The back of a wardrobe cabinet is a frame with openings to be closed. This part fills one of the two large ones, keeps dust out and helps hold the frame square.

- Opening: 1,300 mm wide, 501 mm high.
- All four sides have a groove 5.2 mm wide and 8 mm deep, its centre 9.5 mm in from the frame's rear face.
- The rear face stands against a wall, so nothing may project past it.
- The part enters its grooves edge first as the frame is closed round it.
- Stored bedding leans lightly on the inside.
- Room air swings between dry and damp; solid wood moves 1% across its grain.
- Sheet stock in this shop varies by 0.6 mm in thickness.
- 240 a year.

A solid board 501 mm high would move about 5 mm and could not be fixed all round. Plywood stays put, so it can be glued into all four grooves and brace the frame. A 6 mm sheet is enough for bedding that only leans on it.

Because sheets vary, the edge is not trusted to fit as bought. The panel lies on its inner face, and a rebate is routed round the other side to leave a tongue 5 mm thick, measured from the table. That gives 0.2 mm of play in the groove whatever the sheet measures.

The panel is 1,315 x 516 mm overall. Its tongue enters each groove by 7.5 mm and leaves 0.5 mm at the bottom. A 1 mm chamfer on the tongue leads it in. The inner face is flat right across, and the outer face lies 6 mm inside the frame's rear face.

CAD program (FreeCAD, mm):

```python
"""Back panel."""

import FreeCAD as App
import Part
from FreeCAD import Vector

WIDTH = 1400
HEIGHT = 1750
POST = 50  # also the section of the top, side and back rails
RAIL = 40  # face of the sill, bottom rail, uprights and middle back rails
SILL_TOP = 658
SPAN = WIDTH - 2 * POST
BACK_H = (HEIGHT - POST - RAIL - SILL_TOP) / 2
LEAD_IN = 1
TONGUE = 5
GROOVE_DEEP = 8
THIN = 6
EASE = 0.5
TUCK = 2 * (GROOVE_DEEP - EASE)  # what a plywood panel is larger than its opening
wide = SPAN
high = BACK_H
thick = THIN
tuck = TUCK


def centred_box(length, width, height):
    return Part.makeBox(length, width, height, Vector(-length / 2, -width / 2, 0))


field = centred_box(wide - EASE, high - EASE, thick)

panel = centred_box(wide + tuck, high + tuck, TONGUE)
top_edges = [e for e in panel.Edges if e.CenterOfMass.z > TONGUE - 0.01]
panel = panel.makeChamfer(LEAD_IN, top_edges)

result = panel.fuse(field).removeSplitter()
Part.show(result)
```
